When a robot's base axis overruns, a lug under the turning frame must be caught after half a turn from either side, by a piece that may be ruined but must not let the lug pass. The piece rocks on a 25 mm hardened cross pin in a pocket 27.2 mm wide, where a disc spring on the same pin, 2.85 mm high when free, presses on its side and holds it as it leans; measured up from that pin, the floor lies at −35 mm, the pocket's mouth at 90 mm and the lug's lower edge at 233 mm. The lug is 72 mm wide, so the piece must lean about 18° each way for the lug to reach the full half turn, the pocket's ends then support it at the mouth, the overrun brings about 6 kJ, and 2,500 are needed a year.

It has to absorb energy by bending, so I want a ductile steel and one place where it yields. S355 plate, 25 mm thick, leaves the disc spring 2.2 mm of the pocket and is laser-cut to a lever 335 mm long.

The bending moment peaks at the pocket's mouth, so the lever is widest there, 88 mm, and tapers both ways. At this thickness S355 yields at 345 MPa, so the lever yields fully at 345 × 25 × 88² / 4 = 17 kN m, and 6 kJ then bends it by 0.36 rad, or 21°. Leaning 39° in all, its tip still stands about 260 mm above the pivot, well over the lug's lower edge at 233 mm.

Leaning 18°, the lever touches the mouth 109 mm along from the pivot, so at that moment the pivot carries 17 / 0.109 = 156 kN, about 250 MPa on the bore, under the yield of 345 MPa. The bore is reamed to 25.1 mm so the lever rocks freely. The foot is rounded and swings clear of the floor. Blackening is enough protection.

The part in build123d (millimetres):

```python
"""Stop pin."""

from collections import namedtuple
from math import acos, radians, sin, tan
from build123d import *

LEAD_IN = 0.8
RUN_IN = 3
PITCH = {3: 0.5, 4: 0.7, 5: 0.8, 6: 1, 8: 1.25, 10: 1.5, 12: 1.75, 16: 2, 20: 2.5, 24: 3, 36: 3}
DRILL_POINT = 140
STOP_PIN = [(26, -30, 25), (45, 100, 100), (20, 305, 18)]
STOP_PIN_T = 25
STOP_PIVOT = (25, 80)
X, Y, Z, ORIGIN = Vector(1, 0, 0), Vector(0, 1, 0), Vector(0, 0, 1), Vector(0, 0, 0)


def facing(way, at=ORIGIN):
    """The work plane at a point that looks this way."""
    return Plane(at, x_dir=X if abs(way.X) < 1e-9 else Y if abs(way.Y) < 1e-9 else Z, z_dir=way)


def corners(points):
    """Start, middle and end of the arc at each corner (u, v, radius); a sharp corner is one point."""
    out = []
    for before, here, after in zip(points[-1:] + points[:-1], points, points[1:] + points[:1]):
        p = Vector(*here[:2])
        if len(here) < 3 or not here[2]:
            out.append([p])
            continue
        a, b = (Vector(*before[:2]) - p).normalized(), (Vector(*after[:2]) - p).normalized()
        half, r = acos(a.dot(b)) / 2, here[2]
        out.append([p + a * (r / tan(half)), p + (a + b).normalized() * (r / sin(half) - r), p + b * (r / tan(half))])
    return out


def contour(points):
    turns, edges = corners(list(points)), []
    for here, after in zip(turns, turns[1:] + turns[:1]):
        if len(here) == 3:
            edges.append(Edge.make_three_point_arc(*here))
        if (after[0] - here[-1]).length > 1e-6:
            edges.append(Edge.make_line(here[-1], after[0]))
    return Wire(edges)


def outline(points):
    """A sketch from corners (u, v) or (u, v, radius)."""
    face = Face(contour(points))
    return face if face.normal_at().Z > 0 else Face(contour(points[::-1]))


def oblong(u0, u1, v0, v1, r=0):
    return [(u0, v0, r), (u1, v0, r), (u1, v1, r), (u0, v1, r)]


def spun(profile, way=Z, at=ORIGIN):
    """A half section (r, z) revolved about an axis."""
    return facing(way, at) * Solid.revolve(Plane.XZ * outline(profile), 360, Axis.Z)


def rod(d, way, at, length):
    return Solid.make_cylinder(d / 2, length, facing(way, at))


def annulus(bore, d, z0, z1):
    return [(bore / 2, z0), (d / 2, z0), (d / 2, z1), (bore / 2, z1)]


def take(*shapes):
    add(list(shapes), mode=Mode.SUBTRACT)


Cut = namedtuple("Cut", "kind name way at d depth more")


def feature(kind, name, way, at, d, depth, more=0):
    return Cut(kind, name, way, [Vector(p) for p in (at if isinstance(at, list) else [at])], d, depth, more)


def reamed(name, way, at, d, depth, point=DRILL_POINT):
    return feature("ream", name, way, at, d, depth, point)


def point_length(d, angle=DRILL_POINT):
    return d / 2 / tan(radians(angle / 2))


def cut_section(c):
    r = c.d / 2
    if c.kind == "face":
        return annulus(c.more, c.d, 0, c.depth)
    if c.kind == "spigot":
        return annulus(c.d, c.more, -c.depth, 0.5)
    if c.kind == "cove":
        return [(r, -c.depth, c.more), (3 * r, -c.depth), (3 * r, 0), (r, 0)]
    if c.kind in ("bore", "gap"):
        return annulus(0, c.d, -c.depth, 0.5 * (c.kind == "bore"))
    if c.kind == "seat":
        return [(0, -c.depth), (r, -c.depth), (r, -LEAD_IN), (r + LEAD_IN + 0.2, 0.2), (0, 0.2)]
    if c.kind == "drill":
        return [(0, -c.depth - point_length(c.d, c.more)), (r, -c.depth), (r, RUN_IN), (0, RUN_IN)]
    core, deep, point = (c.d - PITCH[c.d], c.more, DRILL_POINT) if c.kind == "tap" else (c.d - 0.3, c.depth + (c.more == DRILL_POINT), c.more)
    return [(0, -deep - point_length(core, point)), (core / 2, -deep), (core / 2, -c.depth), (r, -c.depth), (r, RUN_IN), (0, RUN_IN)]


def tracks(path, way, r):
    """The faces that a round cutter sweeps along a path."""
    return (Sketch() + [Plane(a, x_dir=b - a, z_dir=way) * outline(oblong(-r, (b - a).length + r, -r, r, r)) for a, b in zip(path, path[1:])]).faces()


def machine(cuts):
    """Takes the machined features off the piece that is being built."""
    chips = []
    for c in cuts:
        if c.kind == "skim":
            chips += [Solid.extrude(face, c.way * c.depth) for face in tracks(c.at, c.way, c.d / 2)]
        else:
            chips += [spun(cut_section(c), c.way, p) for p in c.at]
    if chips:
        take(*chips)


Flat = namedtuple("Flat", "rim t holes windows", defaults=[()])  # holes: (x, y, diameter); windows: outlines
STOP_LEVER = Flat(STOP_PIN + [(-x, y, r) for x, y, r in STOP_PIN[::-1]], STOP_PIN_T, [])
STOP_LEVER_CUTS = [reamed("pivot", Z, Z * STOP_PIN_T, STOP_PIVOT[0] + 0.1, STOP_PIN_T + 1)]
flat = STOP_LEVER
cuts = STOP_LEVER_CUTS

with BuildPart() as piece:
    extrude(outline(flat.rim), flat.t)
    if flat.holes:
        take(*[rod(d, Z, Vector(x, y), flat.t) for x, y, d in flat.holes])
    for window in flat.windows:
        extrude(outline(window), flat.t, mode=Mode.SUBTRACT)
    machine(cuts)

result = piece.part
```
